- Removable flank of an indoor cleaning robot's painted skin.
- Datum: the body's middle at floor level; x outward, y along the body. Millimetres.
- End shells: their edges stand at y = ±186.8. Their skins there lie at x = 267 at the foot, 257 at 400 high and 239 at the top; the faces must run on flush, with a slight crown.
- Skirt below, up to 177; top frame above, underside at 620. Plastic blocks are cemented inside for the screws.
- Two sensor noses, 58 × 31 with round ends, look out square to the skin at y = ±110, 215 high. Their flanges are bonded inside this cover.
- Cooling air: at least 5,000 mm² of opening, between 250 and 330 high.
- Staff turn the dead machine by hand, with 50 N, at about 520 high.
- Splashes, knocks from trolleys.
- 400 a year; one part for both sides.

The face leans in and is crowned, so folded sheet would not match the end shells. At 400 a year an injection mould of this size would not pay. Vacuum-formed ABS follows the curve from one cheap tool, takes paint, and lets the screw blocks be cemented on.

The wall is 3 mm. The cover is trimmed to 372 mm wide, which leaves 0.8 mm at each seam, and runs from 177.5 to 619 mm high. It is symmetrical about its middle, so one part turned round fits either flank.

A recess 10 mm deep, 130 × 44 mm at its floor, gives fingertips a hold for a push along the flank. Its sides flare at 45°, so it releases from the tool. They have no undercut, so it takes no outward pull, and the fingers must press in as they push: at a friction of 0.4, with 50 × (1 - 0.4) / (1 + 0.4) = 21 N for the 50 N.

Ten slots of 110 × 6 mm are routed in two columns: 10 × 650 = 6,500 mm² of opening. The two sensor holes are 0.4 mm larger all round than the noses. These are bonded inside the cover, centred in their holes, so the gap need only cover the scatter of routing and of the noses themselves, not that of forming.

The part in CadQuery (millimetres):

```python
"""Side cover."""

import math
import cadquery as cq

WIDTH = 540
LENGTH = 595
WALL = 3
SIDE_CROWN, END_CROWN, CORNER = 6, 12, 92
FOOT, SHOULDER = 177.5, 622  # foot of this cover, top of the top frame
LEAN, TUCK = 20, 9  # the shell leans in evenly, and tucks in further at the shoulder
SEAM = 186
POD_L = 58
POD_H = 31
FLANK_POD_X, FLANK_POD_Z = 110, 215  # this cover's two sensor noses
GRIP_Z, GRIP, VENT_Z, VENT = 520, (130, 44, 10), 290, (110, 6, 14, 5)  # side grip and vents
TOP_T = 2
TOP_Z = SHOULDER - TOP_T
SHELL_TOP = TOP_Z - 1
SIDES = (-1, 1)


def pillow(z, half_w, half_l, side_crown, end_crown, corner):
    """A level outline with four crowned sides and round corners."""
    x, y = half_w - side_crown, half_l - end_crown
    outline = (
        cq.Workplane("XY", origin=(0, 0, z))
        .moveTo(-x, y)
        .threePointArc((-half_w, 0), (-x, -y))
        .threePointArc((0, -half_l), (x, -y))
        .threePointArc((half_w, 0), (x, y))
        .threePointArc((0, half_l), (-x, y))
        .close()
    )
    face = cq.Face.makeFromWires(outline.val())
    return face.fillet2D(corner, face.Vertices()).outerWire()


def plan(z, back, wall=0.0):
    """The body's outline at a height, set back from that of its foot."""
    return pillow(z, WIDTH / 2 - back - wall, LENGTH / 2 - back - wall, SIDE_CROWN, END_CROWN, CORNER - 0.4 * back - wall)


def pane(w, h, r):
    return cq.Sketch().rect(w, h).vertices().fillet(r)


def set_back(z):
    t = (z - FOOT) / (SHOULDER - FOOT)
    return LEAN * t + TUCK * max(t, 0) ** 8


def lean(z):
    return math.degrees(math.atan(set_back(z + 0.5) - set_back(z - 0.5)))


def through(u, z):
    """y and z at which a pod's axis, square to the shell, passes the middle of the wall."""
    half = LENGTH / 2 - END_CROWN - set_back(z) - (WALL + 0.2)
    radius = (half**2 + SIDE_CROWN**2) / (2 * SIDE_CROWN)
    tilt = math.radians(lean(z))
    return round(u + WALL / 2 * math.cos(tilt) * u / radius, 2), round(z + WALL / 2 * math.sin(tilt), 2)


def hull(wall):
    outlines = [plan(z, set_back(z), wall / math.cos(math.radians(lean(z)))) for z in range(160, 641, 40)]
    return cq.Workplane(obj=cq.Solid.makeLoft(outlines))


def side_form(wall):
    """The right side cover, with a sunken grip."""
    w, h, deep = GRIP
    mitre = wall * math.tan(math.pi / 8)
    floor = WIDTH / 2 - set_back(GRIP_Z) - deep - wall
    bottom, mouth = [pane(w + 2 * (k + mitre), h + 2 * (k + mitre), 14 + k + mitre) for k in (0, 20)]
    grip = (
        cq.Workplane("YZ", origin=(floor, 0, GRIP_Z))
        .placeSketch(bottom, mouth.moved(cq.Location(cq.Vector(0, 0, 20))))
        .loft()
    )
    block = cq.Workplane("XY", origin=(WIDTH / 2, 0, 400)).box(120, 2 * SEAM + 20, 600)
    rim = cq.selectors.BoxSelector((floor + 1, -w, GRIP_Z - h), (floor + 20, w, GRIP_Z + h), boundingbox=True)
    return hull(wall).intersect(block).cut(grip).edges(rim).fillet(8 - wall)


def side_holes():
    """Vents and pods."""
    length, width, pitch, count = VENT
    plane = cq.Workplane("YZ", origin=(WIDTH / 2 - 30, 0, 0))
    vents = plane.center(0, VENT_Z).rarray(length + 20, pitch, 2, count).slot2D(length, width).extrude(40)
    pods = (
        cq.Workplane("YZ", origin=(WIDTH / 2 - 30, 0, 0))
        .pushPoints([through(k * FLANK_POD_X, FLANK_POD_Z) for k in SIDES])
        .slot2D(POD_L + 0.8, POD_H + 0.8)
        .extrude(40)
    )
    return vents, pods


vents, pods = side_holes()
cover = (
    side_form(0)
    .cut(side_form(WALL))
    .intersect(
        cq.Workplane("XY", origin=(WIDTH / 2, 0, FOOT)).box(100, 2 * SEAM, SHELL_TOP - FOOT, centered=(True, True, False))
    )
    .cut(vents)
    .cut(pods)
)

result = cover
```
